- Job: carries the upright of a hand-turned grinding fixture on a surface grinder's magnetic chuck.
- Datum: the upright's front face, the fixture's centre line and the chuck.
- Upright: foot 104 wide x 32 mm deep. Two M8 threads at 38 mm and two 6 mm dowels at 22 mm each side of centre, all 16 mm behind its front face. M8 x 20 screws come from below.
- The spindle's axis lies 64 mm above the upright's foot and must be 80 to 82 mm above the chuck. It has to be trued square to the base at assembly.
- Tables without a magnet: two M8 bolts, 86 mm apart, in front of the upright.
- The screw of a work clamp swings lower than the upright's foot, from 56.5 mm in front of the datum onwards.
- Loads: 100 N down at 78.5 mm in front, or 30 N at 188.5 mm.
- Footprint within 120 x 95 mm. Grit and coolant. 300 a year.

The base must stay flat on a chuck that is wiped and stoned for years, and it must be magnetic. Tool steel O1, milled from plate, hardened and ground all over, does both.

It is 17 mm thick, which puts the axis at 81 mm. It reaches 50 mm in front of the upright, because both loads tip the fixture forwards, and stays 6.5 mm short of the swinging screw. Behind, it ends 1 mm past the foot. The whole plate is 108 x 83 mm.

The M8 heads sit in counterbores 9 mm deep, 1 mm inside the sole, and leave 8 mm of plate under them; 12 mm of thread enters the upright. The dowel holes are 6.03 mm, so the upright can be trued before the screws are tightened. The table bolts pass through 9 mm holes 14 mm in front of the upright. The top edges have 1 mm chamfers.

CAD program (build123d, mm):

```python
"""Base."""

from build123d import *

M2 = 2
M3 = 3
M4 = 4
M5 = 5
M8 = 8
CLEAR = {M2: 2.4, M3: 3.4, M4: 4.5, M5: 5.5, M8: 9}  # ISO 273 medium
CBORE = {M4: 8, M5: 9.5, M8: 14}
PLAY = 0.03
BASE_L, BASE_W, BASE_T, BASE_FRONT, BASE_EDGE = 83, 108, 17, 50, 1
BOLT_HOLES = [(-14, y) for y in (-43, 43)]  # for M8 table bolts
FOOT_SCREWS, FOOT_DOWELS = (-38, 38), (-22, 22)
FOOT_CBORE = 9
DOWEL_D = 6
UP_T = 32
FROM_ZERO = (Align.CENTER, Align.CENTER, Align.MIN)

with BuildPart() as base:
    with Locations((BASE_L / 2 - BASE_FRONT, 0)):
        Box(BASE_L, BASE_W, BASE_T, align=FROM_ZERO)
    chamfer(base.edges().group_by(Axis.Z)[-1], BASE_EDGE)
    with Locations(*BOLT_HOLES):
        Hole(CLEAR[M8] / 2)
    with Locations(*[(UP_T / 2, y) for y in FOOT_DOWELS]):
        Hole((DOWEL_D + PLAY) / 2)  # leaves room to true the spindle to the base's sides
    with Locations(*[Pos(UP_T / 2, y) * Rot(180, 0, 0) for y in FOOT_SCREWS]):
        CounterBoreHole(CLEAR[M8] / 2, CBORE[M8] / 2, FOOT_CBORE)

result = base.part
```
